- Turns a row of LEDs into an even band of light across the front or rear of a robot, to show its state.
- Sits in a slot 32 mm high between two covers, on a level ledge, and shines outward.
- LED strip: 320 mm long, 8 mm wide, 2.5 mm thick, side-emitting. It lies flat, and has two sockets 9 mm high that are plugged from behind.
- Laser scanners look out of the same slot at the corners. Nothing may stand more than 180 mm from the robot's middle line.
- Knocks from trolleys and daily wiping.
- 600 a year.

The section is the same all along, so an opal polycarbonate extrusion, sawn to length, needs no mould of its own. Polycarbonate takes knocks that would crack acrylic.

It is a channel 28 mm high and 12 mm deep with 1.5 mm walls. In the 32 mm slot that leaves 4 mm, so the upper cover never rests on it. The strip sticks to the lower wall inside and shines at the front wall. The bare channel doesn't give an even band: the LEDs stand at most 12 - 1.5 - 8 = 2.5 mm behind the wall, so they light its lowest 6 mm or so brightly, and the rest of the 25 mm within only faintly. So opaque white tape covers the lowest 10 mm of the front wall's inside, and self-adhesive white film the back, with openings at the two sockets. At the tape's upper edge, some 9 mm above the LEDs, their direct light is down to about (2.5² / (2.5² + 9²))² = 0.5% of that straight ahead, so nearly all that reaches the 15 mm above has been scattered first. The film is folded 8 mm over the upper wall, as the wall's 1.5 mm edge alone would hold it poorly. The top edge lies farthest from the LEDs and stays dimmer, so a lit sample must first show whether the band is even enough. The channel's back is open, for the tape and then the strip to go in before the film; the plugs are reached through the film's openings. The lower wall also gives a flat strip for taping the channel to the ledge.

At 340 mm it covers the 320 mm of LEDs and ends 170 mm from the middle, clear of the scanners' view. The outer edges are rounded to 3 mm for the cloth.

The model, in CadQuery:

```python
"""End diffuser."""

import cadquery as cq

BAND_DEEP = 12
BAND_HIGH = 28
BAND_WALL = 1.5
BAND_R = 3
END_BAND = 340

long = END_BAND

inside = (
    cq.Workplane("XY")
    .box(long, BAND_DEEP, BAND_HIGH - 2 * BAND_WALL)
    .edges("|X and >Y")
    .fillet(BAND_R - BAND_WALL)
    .translate((0, -BAND_WALL, 0))
)

# white tape inside, on the front wall's lowest 10, and white film over the open back aren't drawn
channel = (
    cq.Workplane("XY")
    .box(long, BAND_DEEP, BAND_HIGH)
    .edges("|X and >Y")
    .fillet(BAND_R)
    .cut(inside)
)

result = channel
```
